Culture leaves the bioreactor through a steel dip tube, and this piece joins the tube's upper end to a silicone hose of 6 mm bore. It also stops the tube from sliding down onto the glass.

Heights are from the lid's top face, with the tube at its lowest. The tube is 6 mm outside and 4 mm inside and ends at 28 mm; its last 1.5 mm is coned. It slides through a nut that has a recess 8.4 mm wide, with its floor at 23 mm and its rim at 29 mm. The floor has a 6.2 mm hole. This piece must land on that floor.

The hose goes on by 12 mm, with a push of 30 N. Culture flows through, so no crevice may stay at the joint with the tube. Steam at 121 °C. 300 a year are needed.

Any gap between tube and nipple would hold culture, so the joint is a socket that vacuum brazing fills. The socket is 6.1 mm wide, 0.05 mm round the tube, and 5 mm deep. Beside the tube's cone about 3 mm of full lap remain. The bore is 4 mm, like the tube's, so the flow meets no step.

Round the socket is a collar, 8 mm across and 6 mm high. It drops into the nut's recess with 0.2 mm all round and lands on the floor. The hose's 30 N then press on about 20 mm², only 1.5 MPa.

The barb rises 14 mm above the collar, enough for 12 mm of hose. Its single crest of 7 mm stretches the 6 mm hose by a sixth, and a square step behind it resists pulling off.

It is turned from 316 and polished after brazing.

CAD program (OpenSCAD, mm):

```openscad
// Harvest nipple. For 6 mm hose. Its collar sinks into the gland nut, and stops the tube short of the glass.

$fn = 96;

GLAND_NUT_Z = 6;
GLAND_NUT_H = 23;
HARVEST_D = 6;
HARVEST_WALL = 1;
HARVEST_TOP = 43;
HARVEST_STOP_D = 8;
HARVEST_STOP_Z = 23;
HARVEST_SOCKET = 28;
eps = 0.01;

// A round step from z0 up to z1.
module barrel(d, z0, z1) {
    translate([0, 0, z0])
        cylinder(d = d, h = z1 - z0);
}

// A hose nipple with one crest of diameter d.
module barb(d, root, tip) {
    crest = tip - 0.4 * (tip - root);
    rotate_extrude()
        polygon([
            [0, root],
            [(d - 1) / 2, root],
            [(d - 1) / 2, crest - 1],
            [d / 2, crest - 1],
            [d / 2, crest],
            [(d - 1) / 2, tip],
            [0, tip]
        ]);
}

GLAND_NUT_TOP = GLAND_NUT_Z + GLAND_NUT_H;

module nipple() {
    difference() {
        union() {
            barrel(HARVEST_STOP_D, HARVEST_STOP_Z, GLAND_NUT_TOP);
            barb(HARVEST_D + 1, GLAND_NUT_TOP, HARVEST_TOP);
        }
        barrel(HARVEST_D - 2 * HARVEST_WALL, HARVEST_STOP_Z - eps, HARVEST_TOP + eps);
        barrel(HARVEST_D + 0.1, HARVEST_STOP_Z - eps, HARVEST_SOCKET);
    }
}

nipple();
```
